This cover closes a robotic mower's sealed tub and carries its controls; positions are x/y/z in mm from the floor under the blade axis, nose toward −y. It squeezes a 9 mm wide gasket from 4 to 2 mm above the rim's plane, which is 128 high at y −165 and rises 4 %; the tub's wall ends 2 below that plane, so 6 mm of gasket become 4. The cover takes 3.9 mm screws from below at ±142.7/−78, ±146/−30, ±150/38 (8 under the rim's plane), ±146/240, ±48/238 (4 under), ±121/−153.5/102 and −14/−156/120. Side panels screw on at ±139.5/−62/148, ±141.5/85/166, ±160/85/162 and ±141.5/226/153, trim and console, from inside and with sealing washers, at ±32/−70/164, ±64.5/18/178, ±48/62/183, ±52/126/182 and ±53/172/177; a 35 mm dial stem turns at 0/0 with a height cap under the cover, 107.4 across and its shoulder 173 high, a 70 x 46 keypad lies at 0/102/197, and a stop flap, pushed with 30 N, has 4 mm pins at ±38/130.7/191.9, a spring at 0/172/183 and a 12 mm switch at 22/175/183. The fascia's bezel fills a notch in the front wall, its outline having corners at ±82/94, ±76/129.5 (rounded by 15) and 0/133 (rounded by 1200) in x/z. Sun, rain, water jets; 30,000 yearly.

The cover must stay tight and keep its colour outdoors, so I mould it in ASA, with a hood 3.2 mm thick. Over the gasket, its lower edge stops 2 mm above the rim's plane. The screw bosses run down to the tub's own seats, so they set the gasket's squeeze and a hard-driven screw can't crush it.

The dial passes through a collar with a 35.6 mm bore and a 39.3 mm seat above it. That leaves 2.15 mm beside the stem, which squeezes a 2.5 mm O-ring by 14 %. The keypad sits on a raised flat with openings for keys and lamps, and bosses underneath hold its board.

Open cradles take the stop flap's pins from above. A small peg centres the spring, and the switch snaps into a level pad. The outermost panel screw on each side stands beyond the hood, so its ear gets a web outside and two gussets inside, which lead a pull on the panel into the hood.

CAD program (CadQuery, mm):

```python
"""Shell."""

import math
from functools import cache
import cadquery as cq

DRAFT = 0.6
WALL, HEAVY_WALL = 2.5, 3.2
SEAM = 0.4  # gap between two covers
BIG_PILOT = 3.1
BIG_BOSS = 8
SMALL_HOLE, SMALL_PILOT, SMALL_BOSS, SMALL_WELL = 3.4, 2.3, 6.4, 7.2
HOOD = [(-200, 125, 86, 98, 4), (-180, 134, 88, 100, 4), (-140, 149.5, 90, 104, 3.5), (-95, 163, 93, 107, 2.5), (-50, 173.5, 95, 110, 1.8), (0, 183, 96, 111, 1.4),
        (50, 188, 97, 112, 1.4), (90, 189, 97, 112, 1.4), (140, 186, 97, 111, 1.4), (190, 179, 96, 109, 1.6), (230, 171, 95, 107, 2), (270, 160, 94, 105, 2.4)]
HOOD_CROWN, HOOD_SHOULDER = 4.6, 8  # fall at the step's foot and at x = HOOD_HALF
HOOD_HALF = 142
SHELL_HEM_Z, BROW_Z = 103.6, 136
NOSE_AT_HEM = [(0, -182, 900), (86, -176.5), (97, -179), (118, -173, 24), (142, -150)]
NOSE_AT_BROW = [(0, -179, 900), (88, -172), (100, -174.5), (118, -168.5, 24), (142, -146)]
TAIL = [(190, 241), (136, 252, 60), (0, 257, 900)]
PANEL_SEAM = [(118, -190), (131.9, -126, 25), (135.9, -20, 400), (135.9, 270)]
TRIM_SCREWS = [(32, -70, 164), (64.5, 18, 178)]  # x, y, height of the seat
CONSOLE_SCREWS, CONSOLE_SEAT = [(48, 62, 183), (52, 126, 182), (53, 172, 177)], 2
CREASE_Z = 93
BEZEL_RIM = [(82, 94), (76, 129.5, 15), (0, 133, 1200)]
RIM = [(76, -165, 60), (103, -160, 22), (130.3, -126, 25), (134.5, -20, 400), (134.5, 240, 13), (90, 240, 10), (66, 222, 15)]
RIM_Z, RIM_RISE, RIM_HALF = 128, 0.04, 1.5
NOSE_Y, SIDE_X, LOBE_Y = RIM[0][1], RIM[4][0], RIM[4][1]
SHELL_SCREWS = [(142.7, -78), (146, -30), (150, 38)]
TAIL_SCREWS = [(146, 240), (48, 238)]
CORNER_SCREW, NOSE_SCREW = (121, -153.5, 102), (-14, -156, 120)  # x, y, height of the seat
PANEL_SCREWS = [(139.5, -62, 148), (141.5, 85, 166), (160, 85, 162), (141.5, 226, 153)]  # x, y, top of the ear
SNAP_GRIP = 2 * RIM_HALF - 0.35  # the wall that a snap-in part takes
GASKET_HALF = 4.5
GASKET_TOP = 4
GASKET_SQUEEZE = 2
SHELL_EDGE = GASKET_TOP - GASKET_SQUEEZE
SHELL_EAR = GASKET_TOP + 0.3
BOARD = 1.6
KEYPAD, KEYPAD_AT = (70, 46), (0, 102, 197)
SPRUE_BOSS, SPRUE_Y = 9, 69
KEY_XS, KEY_Y, LAMP_Y = [-22.5, -7.5, 7.5, 22.5], 7, -7
KEYPAD_BOARD_Z = 185.8
KEYPAD_BOARD_HOLES = [(26, -14), (-26, -14), (0, -1)]
CAP_R = 52.4
CAP_TOP = 173
DIAL_Z = 192
DIAL_TOP = 206
DIAL_STEM = 35
DIAL_WELL_Z = DIAL_Z - 1
DIAL_SEAL_Z = 184
STOP_SIZE, STOP_AT, STOP_TILT, STOP_TRAVEL = (88, 50, 11), (0, 146, 189.5), -9, 2.5
STOP_LEAF_HALF = 36
STOP_PIN_Y = -15.5
STOP_SPRING_Y = 172
STOP_SPRING_Z = 183
STOP_TONGUE = STOP_SIZE[1] - 2.4
STOP_SWITCH_AT = (22, 175, 183)
STOP_SWITCH_HOLE = 12
AXLE_Y = 156


def both(half):
    """A symmetric outline from its half on +x."""
    return [*half, *[(-p[0], *p[1:]) for p in reversed(half) if p[0]]]


def pair(spots):
    """Each spot and its mirror image."""
    return [(side * x, *rest) for x, *rest in spots for side in (1, -1)]


def block(x0, y0, x1, y1, r=0):
    return [(x0, y0, r), (x1, y0, r), (x1, y1, r), (x0, y1, r)]


def centred(size, r=0, more=0):
    return block(-size[0] / 2 - more, -size[1] / 2 - more, size[0] / 2 + more, size[1] / 2 + more, r)


def strip(a, b, width):
    """The outline of a rib from a to b."""
    a, b = cq.Vector(*a[:2]), cq.Vector(*b[:2])
    side = (b - a).normalized().cross(cq.Vector(0, 0, width / 2))
    return [(p.x, p.y) for p in (a + side, b + side, b - side, a - side)]


def polar(r, angle):
    return r * math.cos(math.radians(angle)), r * math.sin(math.radians(angle))


def turns(corners):
    """Each corner with its radius and the directions in which the outline comes and goes."""
    points = [cq.Vector(*c[:2]) for c in corners]
    for k, c in enumerate(corners):
        yield points[k], c[2] if len(c) > 2 else 0, (points[k] - points[k - 1]).normalized(), (points[(k + 1) % len(points)] - points[k]).normalized()


def grown(corners, by):
    """The outline offset outward."""
    hand = math.copysign(1, sum(a[0] * b[1] - a[1] * b[0] for a, b in zip(corners, [*corners[1:], corners[0]])))
    out = []
    for point, r, come, go in turns(corners):
        point = point + (come + go).cross(cq.Vector(0, 0, hand)) * (by / (1 + come.dot(go)))
        out.append((point.x, point.y, max(r + by * hand * math.copysign(1, come.cross(go).z), 0.1) if r else 0))
    return out


def outline(corners, z=0):
    """The lines and arcs of an outline, at height z."""
    arcs = []
    for point, r, come, go in turns(corners):
        point, half = point + cq.Vector(0, 0, z), come.getAngle(go) / 2
        arcs.append((point - come * (r * math.tan(half)), point + (go - come).normalized() * (r * (1 / math.cos(half) - 1)), point + go * (r * math.tan(half))) if r else (point,))
    edges = []
    for this, following in zip(arcs, [*arcs[1:], arcs[0]]):
        edges += [cq.Edge.makeThreePointArc(*this)] if len(this) == 3 else []
        edges.append(cq.Edge.makeLine(this[-1], following[0]))
    return edges


def face(edges):
    return cq.Face.makeFromWires(cq.Wire.assembleEdges(edges))


def corner_face(a, b):
    """The round face between the arcs a and b of a drafted corner."""
    start, end, centre = a.startPoint(), b.startPoint(), a.arcCenter()
    axis = (start - centre).cross(a.tangentAt(0)).normalized()
    profile = cq.Wire.makePolygon([centre, start, end, cq.Vector(centre.x, centre.y, end.z)], close=True)
    sector = cq.Solid.revolve(cq.Face.makeFromWires(profile), math.degrees(a.Length() / a.radius()), centre, centre + axis)
    return next(f for f in sector.Faces() if f.geomType() != "PLANE")


def drafted(shape, z0, z1, draft=DRAFT, true_at=None):
    """An outline extruded from z0 to z1. It narrows on the way, and has its stated size at z0 or at true_at."""
    slope = math.tan(math.radians(draft)) * math.copysign(1, z1 - z0)
    low, high = sorted((z0, z1))
    by = [slope * ((z0 if true_at is None else true_at) - z) for z in (low, high)]
    if not isinstance(shape, list):
        base, up = cq.Vector(0, 0, low), cq.Vector(0, 0, 1)
        if draft:
            return cq.Workplane(obj=cq.Solid.makeCone(shape / 2 + by[0], shape / 2 + by[1], high - low, base, up))
        return cq.Workplane(obj=cq.Solid.makeCylinder(shape / 2, high - low, base, up))
    if not draft:
        return cq.Workplane(obj=cq.Solid.extrudeLinear(face(outline(shape, low)), cq.Vector(0, 0, high - low)))
    lower, upper = outline(grown(shape, by[0]), low), outline(grown(shape, by[1]), high)
    faces = [face(lower), face(upper)]
    for a, b in zip(lower, upper):
        if a.geomType() == "LINE":
            faces.append(cq.Face.makeFromWires(cq.Wire.makePolygon([a.startPoint(), a.endPoint(), b.endPoint(), b.startPoint()], close=True)))
        else:
            faces.append(corner_face(a, b))
    return cq.Workplane(obj=cq.Solid.makeSolid(cq.Shell.makeShell(faces)))


def blended(*levels):
    """A ruled loft through (outline, height) levels."""
    return cq.Workplane(obj=cq.Solid.makeLoft([cq.Wire.assembleEdges(outline(corners, z)) for corners, z in levels], True))


def spun(profile):
    """A profile of (radius, height) corners revolved about z."""
    return cq.Workplane("XZ").polyline(profile).close().revolve(360, (0, 0, 0), (0, 1, 0))


def across(profile, half=300):
    """A side profile of (y, z) corners extruded right across the mower."""
    return cq.Workplane("YZ", origin=(-half, 0, 0)).polyline(profile).close().extrude(2 * half)


def group(parts):
    """Several parts on one workplane."""
    return cq.Workplane().newObject([solid for part in parts for solid in part.solids().vals()])


def placed(part, spots):
    """A copy of the part at each spot."""
    return group([part.translate((x, y, 0)) for x, y in spots])


def pilot_hole(d, mouth, bottom):
    """A cored hole for a thread-forming screw. It has its stated size half way down."""
    return drafted(d, mouth, bottom, true_at=(mouth + bottom) / 2)


def row_at(rows, y):
    """The row of a table at y, on smooth curves that don't overshoot."""
    k = max(0, min(sum(r[0] <= y for r in rows) - 1, len(rows) - 2))
    rate = lambda j, i: (rows[j + 1][i] - rows[j][i]) / (rows[j + 1][0] - rows[j][0])

    def slope(j, i):
        p, q = rate(max(j - 1, 0), i), rate(min(j, len(rows) - 2), i)
        return 2 * p * q / (p + q) if p * q > 0 else 0

    h = rows[k + 1][0] - rows[k][0]
    t = (y - rows[k][0]) / h
    return [(1 + 2 * t) * (1 - t) ** 2 * rows[k][i] + t * (1 - t) ** 2 * h * slope(k, i) + t * t * (3 - 2 * t) * rows[k + 1][i] + t * t * (t - 1) * h * slope(k + 1, i) for i in range(1, len(rows[0]))]


def steepness(rows, y, column=0):
    """How much thicker a wall is when it is measured in the section at y."""
    return math.hypot(1, (row_at(rows, y + 4)[column] - row_at(rows, y - 4)[column]) / 8)


def rim_z(y):
    return RIM_Z + RIM_RISE * (y - NOSE_Y)


def over_rim(by):
    """All that lies above the plane of the tub's rim, raised by so much."""
    return across([(-300, rim_z(-300) + by), (300, rim_z(300) + by), (300, 300), (-300, 300)])


def crown(a, top, b):
    """A shallow parabola from a through top to b."""
    return cq.Edge.makeBezier([a, top * 2 - (a + b) * 0.5, b])


@cache
def hood(under=0.0):
    """The top of the shell as a solid, lowered by a wall."""
    sections = []
    for y in range(HOOD[0][0], HOOD[-1][0] + 1, 47):
        z, foot, top, rise = row_at(HOOD, y)
        z, step = z - under * steepness(HOOD, y), HOOD_CROWN - rise
        at = lambda x, fall: cq.Vector(x, y, z - fall)
        edges = [crown(at(-foot, HOOD_CROWN), at(0, 0), at(foot, HOOD_CROWN))]
        for s in (1, -1):
            edges += [cq.Edge.makeLine(at(s * foot, HOOD_CROWN), at(s * top, step)),
                      crown(at(s * top, step), at(s * (top + HOOD_HALF) / 2, (step + HOOD_SHOULDER) / 2 - 0.7), at(s * HOOD_HALF, HOOD_SHOULDER)),
                      cq.Edge.makeLine(at(s * HOOD_HALF, HOOD_SHOULDER), cq.Vector(s * HOOD_HALF, y, CREASE_Z))]
        edges.append(cq.Edge.makeLine(cq.Vector(-HOOD_HALF, y, CREASE_Z), cq.Vector(HOOD_HALF, y, CREASE_Z)))
        sections.append(cq.Wire.assembleEdges(edges))
    return cq.Workplane(obj=cq.Solid.makeLoft(sections))


@cache
def nose(inside=0.0):
    """All that lies behind the leaning front wall of the shell."""
    levels = []
    for z in (CREASE_Z - 3, BROW_Z + 27):
        t = (z - SHELL_HEM_Z) / (BROW_Z - SHELL_HEM_Z)
        front = [tuple(a + t * (b - a) for a, b in zip(p, q)) for p, q in zip(NOSE_AT_HEM, NOSE_AT_BROW)]
        levels.append((grown(both([*front, (150, -100), (150, -60)]), -inside), z))
    return blended(*levels).union(drafted(block(-200, -110, 200, 300), 80, 220, 0))


def tail(inside=0.0):
    """All that lies ahead of the rear wall."""
    return drafted(grown(both([(200, -250), *TAIL]), -inside), 80, 220, 4, true_at=rim_z(LOBE_Y))


def stop_frame(pressed=0.0):
    return cq.Location(STOP_AT, (1, 0, 0), STOP_TILT) * cq.Location((0, STOP_PIN_Y, 0), (1, 0, 0), -pressed) * cq.Location((0, -STOP_PIN_Y, 0))


def stop_pivot():
    return (stop_frame() * cq.Location((0, STOP_PIN_Y, 0))).toTuple()[0]


def tail_pad_z(y):
    return rim_z(y) - 4


def nose_screws():
    return [*pair([CORNER_SCREW]), NOSE_SCREW]


def over_hem(front=0.0, rear=0.0):
    """All that lies above the shell's lower edge, which steps up from the nose to the gasket."""
    edge = SHELL_EDGE + rear
    return across([(-300, SHELL_HEM_Z + front), (-153 - front, SHELL_HEM_Z + front), (-148 - front, rim_z(-148) + edge), (300, rim_z(300) + edge), (300, 300), (-300, 300)])


def make_shell():
    """The grey hood, which is also the lid of the tub: its edge presses into the gasket."""
    edge, ear = SHELL_EDGE, SHELL_EAR
    seats = pair(TRIM_SCREWS + CONSOLE_SCREWS)
    kx, ky, kz = KEYPAD_AT
    shell = hood()
    for bound in (nose(), tail(), drafted(both(PANEL_SEAM), 90, 210, true_at=rim_z(0) + edge), over_hem()):
        shell = shell.intersect(bound)
    shell = shell.union(drafted(centred(KEYPAD, 5), kz, 186, -2).translate((kx, ky, 0)))
    shell = shell.union(drafted(2 * CAP_R + 12, CAP_TOP + 5.5, 168, -2))  # headroom for the height cap

    # The sealed room, the pockets ahead of it and behind it, and the way for the gasket
    room = drafted(grown(both(RIM), -1.1), 100, 200, true_at=rim_z(0) + edge).intersect(hood(HEAVY_WALL))
    front = (
        drafted(both([(127, -195), (127, -133.9, 0.6), (103.8, -161.3, 23), (76, -166.4, 60)]), 100, 160, true_at=rim_z(NOSE_Y))
        .intersect(hood(HEAVY_WALL))
        .intersect(nose(WALL))
        .intersect(drafted(grown(both(PANEL_SEAM), -WALL), 90, 210, true_at=rim_z(0)))
    )
    rear = (
        drafted(both([(65.6, 223.4, 14), (89.4, 241.4, 11), (127, 241.4, 12), (133.2, 235, 1), (133.2, 270)]), 130, 200, true_at=rim_z(LOBE_Y))
        .intersect(hood(HEAVY_WALL))
        .intersect(tail(WALL))
    )
    shell = shell.cut(group([room, front, rear]))
    way = drafted(grown(both(RIM), GASKET_HALF + 0.6), 100, 160, true_at=RIM_Z)
    shell = shell.cut(way.cut(over_rim(edge)))
    shell = shell.cut(way.cut(over_rim(ear)).cut(drafted(grown(both(RIM), 1.9), 170, 90, true_at=rim_z(0))))
    shell = shell.cut(drafted(grown(both(BEZEL_RIM), 0.3 + SEAM), 190, 170.5, 0).rotate((0, 0, 0), (1, 0, 0), 90))
    shell = shell.cut(drafted(2 * CAP_R + 7, 160, CAP_TOP + 3))
    shell = shell.cut(drafted(centred(KEYPAD, 3, -2.1), kz - 2.2, 178, -2).translate((kx, ky, 0)))

    # A hollow boss under the console takes the sprue, so that the foil's seat stays flat
    shell = shell.union(drafted(SPRUE_BOSS, kz, 187, -2).translate((0, SPRUE_Y, 0)))
    shell = shell.cut(drafted(SPRUE_BOSS - 4.4, kz - 2.2, 178, -2).translate((0, SPRUE_Y, 0)))

    # Collar for the dial and its O-ring
    shell = (
        shell.union(drafted(DIAL_STEM + 8.8, CAP_TOP + 3, DIAL_WELL_Z - 2.6))
        .cut(drafted(DIAL_STEM + 0.6, CAP_TOP, DIAL_TOP, 0))
        .cut(drafted(DIAL_STEM + 4.3, DIAL_SEAL_Z, DIAL_TOP, 0))
    )

    # Keypad: keys, lamps and the bosses of its board
    board_holes = [(kx + x, ky + y) for x, y in KEYPAD_BOARD_HOLES]
    shell = (
        shell.union(placed(drafted(SMALL_BOSS - 0.8, kz - 1, KEYPAD_BOARD_Z + BOARD), board_holes))
        .cut(placed(pilot_hole(SMALL_PILOT, KEYPAD_BOARD_Z, kz - 1.2), board_holes))
        .cut(placed(drafted(12, kz - 3, kz + 1, 0), [(kx + x, ky + KEY_Y) for x in KEY_XS]))
        .cut(placed(drafted(3.5, kz - 3, kz + 1, 0), [(kx + x, ky + LAMP_Y) for x in KEY_XS]))
    )

    # Seats for the bosses of trim and console
    shell = shell.union(group([drafted(SMALL_BOSS + 4.6, z - CONSOLE_SEAT, z + 12, -DRAFT).translate((x, y, 0)).intersect(hood(WALL / 2)) for x, y, z in seats]))
    shell = shell.cut(group([tool.translate((x, y, 0)) for x, y, z in seats for tool in (drafted(SMALL_BOSS + 0.6, z, z + 15, -DRAFT), drafted(SMALL_HOLE, z - 4, z + 1, 0))]))

    # Stop button: cradles, spring seat, and the level seat of its switch
    _, sy, sz = stop_pivot()
    cradles = pair([(STOP_LEAF_HALF + 1.9, sy)])
    shell = shell.union(placed(drafted(centred((2.8, 8)), sz, sz - 8, -DRAFT), cradles))
    shell = shell.cut(placed(cq.Workplane("YZ", origin=(-3, 0, sz)).circle(4.3 / 2).extrude(6), cradles))
    spring_seat = spun([(0, STOP_SPRING_Z - 2), (5, STOP_SPRING_Z - 2), (4.9, STOP_SPRING_Z), (3.1, STOP_SPRING_Z), (2.9, STOP_SPRING_Z + 2), (0, STOP_SPRING_Z + 2)])
    shell = shell.union(spring_seat.translate((0, STOP_SPRING_Y, 0)))
    shell = shell.cut(drafted(3, STOP_SPRING_Z - 6, STOP_SPRING_Z).translate((0, STOP_SPRING_Y, 0)))
    reach, drop = polar(STOP_TONGUE - STOP_PIN_Y, STOP_TILT - STOP_TRAVEL)
    pressed = cq.Workplane(obj=drafted(200, 0, 30, 0).val().moved(stop_frame(STOP_TRAVEL)))
    shell = shell.union(drafted(block(-12, sy + reach - 6.5, 12, sy + reach + 0.5), sz + drop - 2, sz).cut(pressed))
    bx, by, bz = STOP_SWITCH_AT
    shell = (
        shell.union(drafted(STOP_SWITCH_HOLE + 7, bz, bz - 4, -DRAFT).translate((bx, by, 0)))
        .cut(drafted(STOP_SWITCH_HOLE + 3, bz - SNAP_GRIP, bz - 9, -DRAFT).translate((bx, by, 0)))
        .cut(drafted(STOP_SWITCH_HOLE, bz - 4, bz + 1, 0).translate((bx, by, 0)))
    )

    # Ears and bosses for the screws of chassis and side panels
    bosses, holes = [], []
    for x, y in pair(SHELL_SCREWS + TAIL_SCREWS[:1]):
        foot = tail_pad_z(y) if y > AXLE_Y else rim_z(y) - 8
        top, wall = max(rim_z(y) + ear + WALL, foot + 14), math.copysign(min(SIDE_X, SIDE_X + (y + 20) / 25), x)
        low, tip = rim_z(y) + ear, x + math.copysign(4.2, x)
        bosses.append(drafted(BIG_BOSS, low + 1, foot).translate((x, y, 0)))
        bosses.append(drafted(block(min(tip, wall), y - 6, max(tip, wall), y + 6, 0.8), low, low + WALL))
        if top > low + WALL + 0.1:
            bosses.append(drafted(BIG_BOSS, low + 1, top).translate((x, y, 0)))
        bosses += [drafted(strip((wall, y + dy), (x, y + dy), 1.8), low + 1, low + WALL + rise) for dy, rise in ((-4.6, 5), (0, 5), (4.6, 5))]
        holes.append(pilot_hole(BIG_PILOT, foot - 1, foot + 12).translate((x, y, 0)))
    for x, y in pair(TAIL_SCREWS[1:]):
        bosses.append(drafted(BIG_BOSS - 0.8, tail_pad_z(y), 175, -DRAFT).translate((x, y, 0)).intersect(hood(WALL / 2)))
        holes.append(pilot_hole(BIG_PILOT, tail_pad_z(y) - 1, 164).translate((x, y, 0)))
    for x, y, z in nose_screws():
        bosses.append(drafted(BIG_BOSS - 0.8, z, 150, -DRAFT).translate((x, y, 0)).intersect(hood(WALL / 2)))
        holes.append(pilot_hole(BIG_PILOT, z - 1, z + 11).translate((x, y, 0)))
        holes.append(drafted(BIG_PILOT - 0.2, z + 10, 150, 0.5).translate((x, y, 0)).intersect(hood(HEAVY_WALL)))
    for x, y, z in pair([CORNER_SCREW]):
        bosses.append(drafted(strip((x, y), (x + math.copysign(3.2, x), y - 0.7), BIG_BOSS - 1.2), z + 0.5, 150, -DRAFT).intersect(hood(WALL / 2)))
    for x, y, z in pair(PANEL_SCREWS):
        side, low = math.copysign(1, x), rim_z(y) + ear
        bosses.append(drafted(SMALL_WELL + 5, low, z).translate((x, y, 0)))
        if abs(x) < HOOD_HALF:
            bosses.append(drafted(strip((x - 3 * side, y), (x - 6.6 * side, y), 9), low, z - 0.5))
        else:  # the outboard ear stands on a web, and two gussets inside take its moment to the hood
            bosses.append(drafted(strip((side * HOOD_HALF, y), (x, y), 2.8), low, z - 0.5))
            gusset = (
                cq.Workplane("XZ", origin=(0, y + 8, 0))
                .polyline([(side * (SIDE_X - 0.5), low + 4), (side * (SIDE_X - 0.5), 200), (side * (SIDE_X - 48), 200)])
                .close()
                .extrude(16)
                .intersect(hood(WALL / 2))
            )
            bosses += [gusset.intersect(drafted(block(-200, y + dy - 0.8, 200, y + dy + 0.8), low, 200, -DRAFT)) for dy in (-4, 4)]
        holes.append(drafted(SMALL_WELL, z - WALL, low - 1, -DRAFT).translate((x, y, 0)))
        holes.append(drafted(SMALL_HOLE, z - 4, z + 1, 0).translate((x, y, 0)))
    return shell.union(group(bosses)).cut(group(holes))


result = make_shell()
```
